We need the sheet for the stator of a three-phase, four-pole induction motor running at about 105 Hz. The stack is 80 mm long and is shrunk into an aluminium housing bored to 120 mm, which outgrows it by 0.1 mm at 95 °C and must still hold 9 Nm. A 74.4 mm rotor turns inside with a gap of 0.3 mm, where the field peaks at 0.68 T. The winding has 204 turns a phase of 0.85 mm wire, three coils to a group, so three slots for each pole and phase, lined with 0.25 mm film. The sheets must hold together as one stack before winding, and the stack must go into the housing at one known angle. A motor takes 160 sheets, the year 320,000.

At 320,000 sheets a year a progressive carbide die is the clear choice, in 0.5 mm M400-50A.

Three slots for each pole and phase make 36, each with 34 wires. The teeth have parallel sides, 3.3 mm wide, so the flux density stays even along them: 0.68 x 6.54 / 3.3 = 1.35 T. The 9.5 mm yoke carries half a pole's flux at 1.34 T. Between them each slot has about 50 mm², of which copper fills 19 mm². The mouth is 2.2 mm wide, enough to pass the wire.

The outside is 120.2 mm, which gives 0.2 mm of interference cold and 0.1 mm at 95 °C. The sheets are welded together in six round notches, which keep the beads below the surface, so they don't spoil the shrink fit. The notches lie behind teeth, where the yoke is deepest. A rectangular notch, 3 mm wide, marks the angle.

The model, in build123d:

```python
"""Stator lamination."""

import math
from build123d import *

SHEET_T = 0.5
STATOR_D, STATOR_BORE = 120, 75
SHRINK_FIT = 0.2  # the aluminium housing outgrows the stack by 0.1 at 95 C and by 0.14 when the thermistors trip
SLOTS, TOOTH_W, YOKE = 36, 3.3, 9.5
SLOT_MOUTH, SLOT_NECK_R = 2.2, 38.5
WELD_NOTCHES, WELD_NOTCH_D = 6, 3
MARK_W, MARK_DEEP = 3, 1.5  # the notch by which sheets and stator are clocked


def slope(degrees):
    return math.tan(math.radians(degrees))


def polar(radius, degrees):
    return radius * math.cos(math.radians(degrees)), radius * math.sin(math.radians(degrees))


SLOT_ANGLE = 360 / SLOTS
FIRST_SLOT = SLOT_ANGLE / 2  # here a slot lies at the top (+y); in the motor the sheet is turned on by this angle, which brings the marked tooth there
MARK_ANGLE = 90 - FIRST_SLOT
SLOT_END_R = (STATOR_D / 2 - YOKE + TOOTH_W / 2) / (1 + math.sin(math.radians(SLOT_ANGLE / 2)))  # centre of the slot's round end
SLOT_END = STATOR_D / 2 - YOKE - SLOT_END_R  # and its radius


def slot_half_width(r, inset=0):
    return r * slope(SLOT_ANGLE / 2) - (TOOTH_W / 2 + inset) / math.cos(math.radians(SLOT_ANGLE / 2))


def slot_section(start, inset=0):
    """A stator slot along +x between parallel teeth, from that radius to its round end."""
    dx, dy = polar(SLOT_END - inset, 90 + SLOT_ANGLE / 2)
    half = slot_half_width(start, inset)
    with BuildSketch() as slot:
        with BuildLine():
            Polyline((SLOT_END_R + dx, dy), (start, half), (start, -half), (SLOT_END_R + dx, -dy))
            ThreePointArc((SLOT_END_R + dx, -dy), (SLOT_END_R + SLOT_END - inset, 0), (SLOT_END_R + dx, dy))
        make_face()
    return slot.sketch


with BuildPart() as sheet:
    with BuildSketch():
        Circle((STATOR_D + SHRINK_FIT) / 2)
        Circle(STATOR_BORE / 2, mode=Mode.SUBTRACT)
        with PolarLocations(0, SLOTS):
            add(slot_section(SLOT_NECK_R), mode=Mode.SUBTRACT)
        with PolarLocations(SLOT_NECK_R - 0.5, SLOTS):
            Rectangle(2, SLOT_MOUTH, mode=Mode.SUBTRACT)
        with PolarLocations(STATOR_D / 2, WELD_NOTCHES, SLOT_ANGLE / 2):
            Circle(WELD_NOTCH_D / 2, mode=Mode.SUBTRACT)  # the stack's weld beads lie in these
        with PolarLocations(STATOR_D / 2, 1, MARK_ANGLE):
            Rectangle(2 * MARK_DEEP, MARK_W, mode=Mode.SUBTRACT)
    extrude(amount=SHEET_T)

result = sheet.part
```
